- Closes the rear of a 2.2 kW servo motor, locates its shaft and carries its brake.
- Datum: motor axis, z = 0 at the housing's rear face, positive to the rear.
- Housing: 130 square, corner radius 24, bore 105; M5 threads at (±57, ±30). Four 14 mm ways on a 145 circle, at 45°, must stay open for the mounting screws.
- Bearing 6204 (20 × 47 × 14), its front face at z = −4. It takes the shaft's thrust, 150 N from a spring washer.
- Brake behind: 90 diameter, 18 N m, two M4 screws at (±40, 0) that reach 13 past it.
- Three winding leads pass at (0, 49). The motor's earth wire ends on this part.
- A cap, 130 square, has holes for M4 at (±34, ±57).
- Dry inside the cap; spray outside.
- 120 a year.

The shield has to centre a bearing on the housing's bore, so both fits belong on the same side, where one turning set-up reaches them. I cut the 130 square outline by laser from 6061-T6 plate and turn a 104.96 spigot, 4 long, for the 105 bore.

The bearing's seat is 46.98, a light press on the 47 ring. It is 14 deep, the bearing's full width, and a 4 mm web behind takes the thrust. That makes 14 behind the housing and 18 through the middle. A 41 hole in the web leaves a 3 mm lip under the outer ring and clears the inner one.

The brake's M4 threads run through the full 18; each screw carries 18/(2 · 0.04) = 225 N. The four corner ways leave 2.5 of wall at the rounded corners, enough since no load passes there. The leads get a 4.5 hole for an insulating bush. The earth thread, M4 at (−24, 50), lies just outside the spigot.

The part in CadQuery (millimetres):

```python
"""Large rear shield. Here z = 0 is the motor's front flange and z points to the front, so the housing's rear face lies at z = -168."""

import cadquery as cq


def corners(x, y):
    return [(x, y), (-x, y), (-x, -y), (x, -y)]


CLEAR = {4: 4.5, 5: 5.5}
BEARINGS = {6204: (20, 47, 14)}
LEAD = 0.5  # lead-in chamfer
SLIP = 0.04  # play of a pilot in its seat
BEARING_GRIP = 0.02  # of a seat on the outer ring that it locates

side, radius, circle = 130, 24, 145
shield_high, spigot_high, bore, length = 18, 4, 108, 150
rear_high, rear_bearing = 14, 6204
ties, tie = corners(57, 30), 5
cap_screws, cap_screw = corners(34, 57), 4
brake_circle, brake_screw = 80, 4
lead, earth = 49, (-24, 50)
MOTOR_EARTH = 4
BOLT_WAY = 14

_, outside, width = BEARINGS[rear_bearing]
rear = -shield_high - length
back = rear - rear_high
front, spigot, seat = rear + spigot_high, bore - 3 - SLIP, outside - BEARING_GRIP

pilot = (
    cq.Workplane("XY", origin=(0, 0, rear))
    .circle(spigot / 2)
    .extrude(spigot_high)
    .faces(">Z")
    .edges()
    .chamfer(LEAD)
)

bearing_seat = (
    cq.Workplane("XZ")
    .polyline([
        (0, back),
        (outside / 2 - 3, back),
        (outside / 2 - 3, front - width),
        (seat / 2, front - width),
        (seat / 2, front - LEAD),
        (seat / 2 + LEAD, front),
        (0, front),
    ])
    .close()
    .revolve(360, (0, 0), (0, 1))
)

shield = (
    cq.Workplane("XY", origin=(0, 0, back))
    .rect(side, side)
    .extrude(rear_high)
    .edges("|Z")
    .fillet(radius)
    .union(pilot)
    .cut(bearing_seat)
)

result = (
    shield.faces(">Z")
    .workplane(origin=(0, 0, 0))
    .polarArray(circle / 2, 45, 360, 4)
    .hole(BOLT_WAY)
    .pushPoints(ties)
    .hole(CLEAR[tie])
    .pushPoints([(brake_circle / 2, 0), (-brake_circle / 2, 0)])
    .hole(brake_screw)
    .pushPoints([(0, lead)])
    .hole(CLEAR[brake_screw])  # for the winding's leads
    .pushPoints([earth])
    .hole(MOTOR_EARTH)
    .pushPoints(cap_screws)
    .hole(cap_screw)
)
```
